- Hollow shaft of a robot joint's motor: 5,000 rpm, 0.31 N m, 27 N thrust either way. Datum: rear face of the front bearing, z = 0, rearward positive.
- Bearings, 20 mm bore, 4 wide: z = -4 to 0, which takes the thrust, and 14.2 to 18.2.
- Gear cam: 18 mm bore, flats 17.3 across, rear face at z = -10.1; it grips over 4.1 mm, and its last 1.8 mm are round. No grease may pass along it.
- Lip seal for a 20 h11 shaft, z = -9.6 to -5.6.
- Rotor: 30 mm bore, bonded, z = 1.45 to 12.95.
- Brake disc: 20.1 mm bore with flats 19.1 across, z = 18.5 to 20.2.
- Encoder hub: seats at z = 21.5; 20.03 mm pilot ahead, M18 × 0.5 thread behind, tightened to 1.5 N m.
- A 14.98 mm tube stands inside and must not be touched.
- Room: z = -15.8 to 27.
- 1,500 a year.

The tube inside and the 20 mm bearings outside settle this shaft. A 15.5 mm bore leaves walls of 0.85 mm at the thinnest. Torsion there is only about 310 × 8.6 / 2,930 = 0.9 MPa, so strength is no issue. 42CrMo4 is chosen because the seal's land is hardened and the seats are ground.

The land is 19.9 mm, within the seal's tolerance, so the front bearing passes over it without scraping. That bearing sits between the 22 mm shoulder and a retaining ring. The rotor slides on from the front to a 32 mm collar.

On the nose, a 17.95 mm tip lets the cam find the flats before the 18.03 mm press fit begins. The flats stop 1.5 mm short of the shoulder, which leaves a tight round band against grease. Two flats 19 mm across drive the brake disc. A 3.2 mm slot in the tail takes a key that holds the shaft while the hub is tightened.

CAD program (CadQuery, mm):

```python
"""Motor shaft."""

import math
import cadquery as cq

EDGE, LEAD_IN, BEVEL = 0.2, 0.3, 0.5
PRESS = 0.01
GLUE_GAP = 0.04
CLIP_PLAY = 0.05
CAM_PRESS = 0.03  # 18 p6 in the cam's H6 bore
THREAD_RELIEF_W = 1
THREAD_RELIEF = 0.8
FLANGE_T = 6
OUTPUT_RIM_T = 3
OUTER_RING_W = 9
BRIM_T = 2
CAM_L = 8.7
CAM_BORE = 18
JOURNAL_D = 20
BEARING_W = 4
SHAFT_SHOULDER_D = 22
SEAL_LAND_D = 19.9  # within the seal's 20 h11 (ISO 6194); the front bearing passes over it without touching
CAM_CLIP_D = 19.7
CAM_CLIP_BORE = 17.4
CAM_CLIP_T = 0.4
SHAFT_CLIP_D = 21.5
SHAFT_CLIP_BORE = 19.2
SHAFT_CLIP_T = 0.4
FIN_PITCH = 2.5
FRONT_BEARING_Z = 0.8
COIL_ROOM = 1
STEP_Z = 18.5
WINDING_L = 16
ROTOR_BORE = 30
ROTOR_L = 11.5
YOKE_D = 32
SHAFT_BORE, SHAFT_NOSE_L, CAM_SEAT_L, COLLAR_W = 15.5, 5.4, 4.1, 0.8
CAM_FLATS, BRAKE_FLATS = 17.2, 19
CAM_BAND_L = 1.5  # behind its flats the cam's seat is tight all round, so that no grease passes between cam and shaft
CAM_GUIDE_D, CAM_GUIDE_L = 17.95, 1.5  # the cam slips over this tip and finds the flats before it is pressed
SHAFT_THREAD_D, THREAD_L, HUB_PILOT_L = 18, 2.5, 1
KEY_SLOT_W, SHAFT_TAIL_L = 3.2, 1.5  # with the tube out, a flat key holds the shaft by its tail while the hub is turned
DISC_HUB_L = 1.7
DISC_FLOAT = 0.3
CAM_AT = OUTPUT_RIM_T
BRIM_AT = FLANGE_T + OUTER_RING_W
PLATE_AT = BRIM_AT + BRIM_T
HOUSING_AT = PLATE_AT + FIN_PITCH
FRONT_BEARING_AT = PLATE_AT + FRONT_BEARING_Z
SHAFT_AT = FRONT_BEARING_AT + BEARING_W
SHIELD_AT = HOUSING_AT + STEP_Z
MOTOR_AT = SHIELD_AT - COIL_ROOM - WINDING_L / 2
REAR_BEARING_AT = 36
SPRING_AT = REAR_BEARING_AT + BEARING_W
DISC_AT = SPRING_AT + DISC_FLOAT
MOTOR_HUB_AT = DISC_AT + DISC_HUB_L + DISC_FLOAT
SHAFT_END_AT = MOTOR_HUB_AT + HUB_PILOT_L + THREAD_RELIEF_W + THREAD_L + SHAFT_TAIL_L
CAM_SHOULDER_Z = CAM_AT + CAM_L - SHAFT_AT
SHAFT_NOSE_Z = CAM_SHOULDER_Z - SHAFT_NOSE_L
CAM_GUIDE_Z, CAM_FLATS_L = SHAFT_NOSE_Z + CAM_GUIDE_L, SHAFT_NOSE_L - CAM_BAND_L
CAM_PRESS_Z = CAM_GUIDE_Z + LEAD_IN
CAM_GROOVE_Z = CAM_SHOULDER_Z - CAM_SEAT_L - CAM_CLIP_T - CLIP_PLAY
SHAFT_GROOVE_Z = -BEARING_W - SHAFT_CLIP_T - CLIP_PLAY
FRONT_JOURNAL_Z = LEAD_IN - BEARING_W
ROTOR_SEAT_Z = MOTOR_AT - ROTOR_L / 2 - SHAFT_AT
COLLAR_Z = ROTOR_SEAT_Z + ROTOR_L
REAR_JOURNAL_Z = REAR_BEARING_AT - SHAFT_AT
BRAKE_FLATS_Z = SPRING_AT - SHAFT_AT
SHAFT_RELIEF_Z = MOTOR_HUB_AT + HUB_PILOT_L - SHAFT_AT
SHAFT_END_Z = SHAFT_END_AT - SHAFT_AT
SHAFT_TAIL_Z, SHAFT_TAIL_D = SHAFT_END_Z - SHAFT_TAIL_L, SHAFT_THREAD_D - THREAD_RELIEF
SHAFT_OUTSIDE = [
    (CAM_GUIDE_D, SHAFT_NOSE_Z, LEAD_IN), (CAM_GUIDE_D, CAM_GUIDE_Z),
    (CAM_BORE + CAM_PRESS, CAM_PRESS_Z), (CAM_BORE + CAM_PRESS, CAM_SHOULDER_Z),
    (SEAL_LAND_D, CAM_SHOULDER_Z, LEAD_IN), (SEAL_LAND_D, -BEARING_W), (JOURNAL_D + PRESS, FRONT_JOURNAL_Z), (JOURNAL_D + PRESS, 0),
    (SHAFT_SHOULDER_D, 0), (SHAFT_SHOULDER_D, ROTOR_SEAT_Z),
    (ROTOR_BORE - GLUE_GAP, ROTOR_SEAT_Z, BEVEL), (ROTOR_BORE - GLUE_GAP, COLLAR_Z),
    (YOKE_D, COLLAR_Z), (YOKE_D, COLLAR_Z + COLLAR_W, EDGE),
    (SHAFT_SHOULDER_D, COLLAR_Z + COLLAR_W), (SHAFT_SHOULDER_D, REAR_JOURNAL_Z),
    (JOURNAL_D + PRESS, REAR_JOURNAL_Z), (JOURNAL_D + PRESS, SHAFT_RELIEF_Z, LEAD_IN),
    (SHAFT_THREAD_D, SHAFT_RELIEF_Z), (SHAFT_THREAD_D, SHAFT_TAIL_Z - THREAD_RELIEF / 2),
    (SHAFT_TAIL_D, SHAFT_TAIL_Z), (SHAFT_TAIL_D, SHAFT_END_Z)]
SHAFT_INSIDE = [(SHAFT_BORE, SHAFT_NOSE_Z, LEAD_IN), (SHAFT_BORE, SHAFT_END_Z, EDGE)]


def chamfered(profile):
    """The corners (diameter, z) of a closed profile, with its chamfers cut."""
    corners = []
    for k, (d, z, *size) in enumerate(profile):
        if not size:
            corners.append((d, z))
            continue
        for other in (profile[k - 1], profile[(k + 1) % len(profile)]):
            share = size[0] / math.hypot((other[0] - d) / 2, other[1] - z)
            corners.append((d + (other[0] - d) * share, z + (other[1] - z) * share))
    return corners


def half_section(outside, inside):
    """The sketch that a turned piece is revolved from."""
    points = [(d / 2, z) for d, z in chamfered(outside + inside[::-1])]
    return cq.Workplane("XZ").polyline(points).close()


def annulus(d, bore, z=0):
    return cq.Workplane("XY", origin=(0, 0, z)).circle(d / 2).circle(bore / 2)


def beside_flats(across, z):
    """What two opposite flats take off a round."""
    return (
        cq.Workplane("XY", origin=(0, 0, z))
        .pushPoints([(-0.75 * across, 0), (0.75 * across, 0)])
        .rect(across / 2, across)
    )


def key_slot(z):
    """A slot across the end of a sleeve, for a key."""
    return cq.Workplane("XY", origin=(0, 0, z)).rect(KEY_SLOT_W, JOURNAL_D)


shaft = (
    half_section(SHAFT_OUTSIDE, SHAFT_INSIDE)
    .revolve(360, (0, 0, 0), (0, 1, 0))
    .cut(annulus(YOKE_D, SHAFT_TAIL_D, SHAFT_RELIEF_Z).extrude(THREAD_RELIEF_W))
    .cut(annulus(CAM_CLIP_D, CAM_CLIP_BORE, CAM_GROOVE_Z).extrude(CAM_CLIP_T + CLIP_PLAY))
    .cut(annulus(SHAFT_CLIP_D, SHAFT_CLIP_BORE, SHAFT_GROOVE_Z).extrude(SHAFT_CLIP_T + CLIP_PLAY))
    .cut(key_slot(SHAFT_TAIL_Z).extrude(SHAFT_TAIL_L))
    .cut(beside_flats(CAM_FLATS, SHAFT_NOSE_Z).extrude(CAM_FLATS_L))
    .cut(beside_flats(BRAKE_FLATS, BRAKE_FLATS_Z).extrude(SHAFT_END_Z - BRAKE_FLATS_Z))
)

result = shaft
```
